Upper housing half of an outdoor camera head, 150 a year. Datum: tilt axis at the middle plane; X sideways, F forward, Z up, mm.

- Lower half: meets yours at Z 0; 352 wide, F -90 to 105, wall 3. A groove 1.5 wide along the wall's middle holds sponge cord, its top at Z -0.9.
- Screw holes, 4.5, from below: X ±152.5 F 85; ±168.5 F 22; ±164 F -50; and, at Z 40, ±20 F 63.
- Window frames: 96 x 100, corners 17, centred at X ±88, Z 0, flush at F 105.
- Lamp: body 44, flange 55 seated at F 78, Z 56, facing forward.
- Wiper shaft: X 0, Z 0, through the face. Its grommet pushes up with about 10 N; a 16 bore ring slips over the joint there.
- Neck: 55 across, axis at F -40; it swings into the back as the head tilts up 90°. Tilt shaft: 28.

The half needs posts, a sealing edge and a lamp seat in one weatherproof skin, so I mould it in ASA with 3 mm walls and 0.6° of draft. The mould opens upward; the lamp's well faces forward and needs a slide.

Eight posts, 9.6 mm across, take M4 inserts, so no screw pierces the top. A tongue 0.9 mm wide and 1.5 mm deep enters the groove and squeezes the cord. The two posts near the face and a half collar, 16 mm outside, resist the grommet's push: the ring locks both halves together there.

The lamp sits in a 57 mm well under a raised hump, with a 44.2 mm hole in its floor. Half openings in the lower edge take window frames, wiper shaft and tilt shaft.

A slot in the back, 69 mm high, lets the neck in when the head looks up: the neck then reaches 40 + 27.5 = 67.5 mm. Three inner walls close the housing round it.

The model, in build123d:

```python
"""Head top. The origin lies on the level head's neck axis, 40 mm behind the tilt axis, and the face looks to -y: the brief's F is -40 - y."""

import math
from functools import cache
from build123d import *

LEAD_IN = 0.5
DRAFT = 0.6  # of all mouldings
GLUE = 0.1
NECK_D = 55
HEAD_X, HEAD_DOME_R, HEAD_MID, HEAD_R, HEAD_EDGE, HEAD_WALL = 176, 225, -40, 90, 12, 3
FACE_Y, FACE_H, FACE_CORNER, BROW_ANGLE = -145, 42, 18, 52
WINDOW_X = 88
WINDOW_W = 96
WINDOW_H = 100
WINDOW_CORNER = 17
BEZEL_T = 10
LAMP_Z = 56
LAMP_Y = -118
LAMP_WELL = 57
LAMP_HUMP = 36
LAMP_D = 44
THROAT_X = 29.5
THROAT_Y = -63
HEAD_SCREWS = [(a * x, y) for a in (-1, 1) for x, y in ((152.5, -125), (168.5, -62), (164, 10))]
FACE_SCREWS, FACE_POST = [(a * 20, -103) for a in (-1, 1)], 40  # two more, near the face; their posts meet so far above the seam
COLLAR = (16, 11.5, 4)  # outside, inside and length of the split collar round the wiper's shaft
SEAM_TONGUE = (0.9, 1.5)
THROAT_RIB = (HEAD_WALL + SEAM_TONGUE[0]) / 2 + 0.1
TILT_SHAFT_D = 28
CHEEK_X = 33
WIPER_HOLE = 7
ON = (Align.CENTER, Align.CENTER, Align.MIN)
UNDER = (Align.CENTER, Align.CENTER, Align.MAX)


def sin(a):
    return math.sin(math.radians(a))


def cos(a):
    return math.cos(math.radians(a))


def tan(a):
    return math.tan(math.radians(a))


def seats(axis, level, points):
    """Places on the face that looks along axis ("+Z", "-X", ...) at level; points are the other two coordinates, in x, y, z order."""
    k = "XYZ".index(axis[1])
    normal = [float(axis[0] + "1") * (i == k) for i in range(3)]
    return [Location(Plane((*p[:k], level, *p[k:]), z_dir=normal)) for p in points]


def boss(places, d, length, hole=0, mode=Mode.ADD):
    """A moulded post that ends at each place, d across there, and widens toward its root; it is cored out behind an insert's seat."""
    with BuildPart() as post:
        Cone(d / 2 + length * tan(DRAFT), d / 2, length, align=UNDER)
        if hole:
            seat = 2 * hole - 1.5
            spin([(0, 0), (hole / 2, 0), (hole / 2, -seat), (hole / 2 - (length - seat) * tan(DRAFT), -length), (0, -length)], Mode.SUBTRACT)
    with Locations(*places):
        add(post.part, mode=mode)


def outline(corners, plane=Plane.XY):
    """A sketch through corners (u, v) or (u, v, radius)."""
    with BuildSketch(plane) as sketch:
        with BuildLine():
            Polyline(*[c[:2] for c in corners], close=True)
        make_face()
        for c in corners:
            if len(c) > 2:
                fillet(sketch.vertices().sort_by_distance((*c[:2], 0))[0], c[2])
    return sketch.sketch


def spin(corners, mode=Mode.ADD):
    """Revolves corners (r, z) about the z axis."""
    revolve(outline(corners, Plane.XZ), Axis.Z, mode=mode)


@cache
def head_form(inset):
    """All that lies inside the head's outer face, moved in by inset: an egg in section, domed at both ends."""
    y, z = FACE_Y + FACE_CORNER, FACE_H
    corner, back = FACE_CORNER - inset, HEAD_R - inset
    brow = (y - corner * cos(BROW_ANGLE), z + corner * sin(BROW_ANGLE))
    reach = Vector(HEAD_MID - y, -z)  # one arc joins the face's corner to the round back
    lean = Vector(cos(BROW_ANGLE), -sin(BROW_ANGLE))
    step = (reach.length**2 - (HEAD_R - FACE_CORNER) ** 2) / (2 * (reach.dot(lean) - HEAD_R + FACE_CORNER))
    nape = Vector(HEAD_MID, 0) + (reach - lean * step).normalized() * back
    lip = (y - corner * cos(DRAFT), z + corner * sin(DRAFT))
    with BuildPart() as form:
        with BuildSketch(Plane.YZ.offset(-HEAD_X - 4)):
            with BuildLine():
                for up in (1, -1):
                    first = TangentArc((lip[0], up * lip[1]), (brow[0], up * brow[1]), tangent=(sin(DRAFT), up * cos(DRAFT)))
                    TangentArc(first @ 1, (nape.X, up * nape.Y), tangent=first % 1)
                ThreePointArc((nape.X, nape.Y), (HEAD_MID + back, 0), (nape.X, -nape.Y))
                FilletPolyline((lip[0], -lip[1]), (lip[0] - lip[1] * tan(DRAFT), 0), lip, radius=100 - inset)
            make_face()
        extrude(amount=2 * HEAD_X + 8)
        for side in (-1, 1):
            with Locations((side * (HEAD_X - HEAD_DOME_R), HEAD_MID, 0)):
                Sphere(HEAD_DOME_R - inset, rotation=(0, 0, 90 + side * 90), mode=Mode.INTERSECT)
        fillet([e for e in form.edges() if abs(e.center().X) > 100], HEAD_EDGE - inset)
    return form.part


def throat_ribs():
    """Three walls that close the upper half round the neck."""
    plan = lambda grow: Pos(0, (THROAT_Y + 100) / 2) * RectangleRounded(2 * (THROAT_X + grow), 100 - THROAT_Y + 2 * grow, 2 + grow)
    return extrude(plan(THROAT_RIB), 100, taper=-DRAFT) - extrude(plan(0), 100, taper=DRAFT)


def lamp_hump(inset):
    with BuildPart() as hump:
        for y, drop in ((LAMP_Y - 2, 0), (LAMP_Y + 30, 0), (HEAD_MID + 14, 9)):
            z, r, x = LAMP_Z - drop, LAMP_HUMP - inset, LAMP_HUMP + 24
            shoulder = (r * sin(50), z + r * cos(50))
            with BuildSketch(Plane.XZ.offset(-y)):
                with BuildLine():
                    crown = ThreePointArc((-shoulder[0], shoulder[1]), (0, z + r), shoulder)
                    TangentArc(crown @ 1, (x, z + 6 - inset), tangent=crown % 1)
                    TangentArc(crown @ 0, (-x, z + 6 - inset), tangent=-(crown % 0))
                    Polyline((x, z + 6 - inset), (x, z - 4), (-x, z - 4), (-x, z + 6 - inset))
                make_face()
        loft()
    return hump.part


def lamp_well():
    """The well in the brow and the lamp's hole in its floor."""
    with BuildPart() as well:
        boss(seats("+Y", LAMP_Y, [(0, LAMP_Z)]), LAMP_WELL, 60)
        with Locations(*seats("+Y", LAMP_Y, [(0, LAMP_Z)])):
            Cylinder(LAMP_D / 2 + GLUE, 2 * HEAD_WALL, align=ON)
    return well.part


def head_notches():
    """The openings that lie on the parting: both windows, the wiper's shaft and the tilt shaft."""
    x, z = WINDOW_W / 2 + GLUE, WINDOW_H / 2 + GLUE
    side = [(x - WINDOW_CORNER * tan(DRAFT), -z, WINDOW_CORNER), (x + (z - WINDOW_CORNER) * tan(DRAFT), 0), (x - WINDOW_CORNER * tan(DRAFT), z, WINDOW_CORNER)]
    with BuildPart() as notches:
        with BuildSketch(Plane.XZ.offset(-FACE_Y - BEZEL_T - 1)):
            with Locations((-WINDOW_X, 0), (WINDOW_X, 0)):
                add(outline(side + [(-c[0], -c[1], *c[2:]) for c in side]))
            Circle(WIPER_HOLE / 2)
        extrude(amount=70)
        with Locations((0, HEAD_MID, 0)):
            Cylinder(TILT_SHAFT_D / 2 + 1, 2 * CHEEK_X, rotation=(0, 90, 0))
    return notches.part


def neck_notch():
    """The slot in the back that takes the neck when the head looks straight up."""
    x, top = THROAT_X - 0.2, NECK_D / 2 - HEAD_MID + 1.5
    r = x - top * tan(DRAFT)
    return extrude(outline([(-x, 0), (x, 0), (r, top, r - 1), (-r, top, r - 1)], Plane.XZ), 110, dir=(0, 1, 0))


def seam_plan(inset, grow):
    """The head's outline on the parting, moved in by inset, less the throat's, moved out by grow."""
    rim = section(head_form(inset), Plane.XY)
    with BuildSketch() as plan:
        add(rim)
        with Locations((0, (THROAT_Y + 100) / 2)):
            RectangleRounded(2 * (THROAT_X + grow), 100 - THROAT_Y + 2 * grow, 2 + grow, mode=Mode.SUBTRACT)
    return plan.sketch


@cache
def seam_band(width, depth, gap):
    """A band that hangs from the parting in the middle of the wall, round the seam and the throat; it stops by gap short of the windows and shafts."""
    outer, inner = (seam_plan(inset, inset) for inset in ((HEAD_WALL - width) / 2, (HEAD_WALL + width) / 2))
    with BuildPart() as band:
        with BuildSketch():
            add(outer)
            add(inner, mode=Mode.SUBTRACT)
            for x, opening in ((-WINDOW_X, WINDOW_W + 2 * GLUE), (0, WIPER_HOLE), (WINDOW_X, WINDOW_W + 2 * GLUE)):
                with Locations((x, FACE_Y)):
                    Rectangle(opening + 2 * gap, 2 * BEZEL_T, mode=Mode.SUBTRACT)
            with Locations((0, HEAD_MID)):
                Rectangle(2 * CHEEK_X, TILT_SHAFT_D + 2 + 2 * gap, mode=Mode.SUBTRACT)
        extrude(amount=depth, dir=(0, 0, -1))
    return band.part


GLAND = Pos(0, FACE_Y - FACE_H * tan(DRAFT), 0) * Rot(90, 0, 0)  # where the wiper's shaft leaves the face


def half_collar(keep):
    outside, inside, long = COLLAR
    with BuildPart() as collar:
        with BuildSketch(Plane(GLAND).offset(-1)):
            Circle(outside / 2)
            Circle(inside / 2, mode=Mode.SUBTRACT)
        extrude(amount=long + 1)
        chamfer(collar.edges().group_by(Axis.Y)[0], LEAD_IN)
        split(bisect_by=Plane.XY, keep=keep)
    return collar.part


def head_screws(axis, sunk=0):
    """Where the posts of the two halves meet, or so far below."""
    return seats(axis, -sunk, HEAD_SCREWS) + seats(axis, FACE_POST - sunk, FACE_SCREWS)


r, tall = LAMP_WELL / 2 + HEAD_WALL, 50
floor = Plane((0, LAMP_Y + HEAD_WALL, LAMP_Z - r), z_dir=(0, cos(DRAFT), -sin(DRAFT)))  # the back of the lamp's well
with BuildPart() as pad:
    extrude(outline([(-r, LAMP_Z - r, r - 1), (r, LAMP_Z - r, r - 1), (r + 2, LAMP_Z + tall), (-r - 2, LAMP_Z + tall)], Plane.XZ.offset(-LAMP_Y - 8)), 50, dir=(0, -1, 0))
    split(bisect_by=floor, keep=Keep.BOTTOM)
hollows = [pad.part, throat_ribs()]
hump = split(lamp_hump(HEAD_WALL), floor)
with BuildPart() as room:
    add([head_form(HEAD_WALL), hump])
    add(hollows, mode=Mode.SUBTRACT)
    boss(head_screws("-Z"), 9.6, 90, 5, Mode.SUBTRACT)
openings, lips = [room.part, lamp_well(), head_notches(), neck_notch()], [seam_band(*SEAM_TONGUE, 0.2), half_collar(Keep.TOP)]
with BuildPart() as top:
    add([head_form(0), lamp_hump(0)])
    split(bisect_by=Plane.XY, keep=Keep.TOP)
    add(openings, mode=Mode.SUBTRACT)
    add(lips)

result = top.part
```
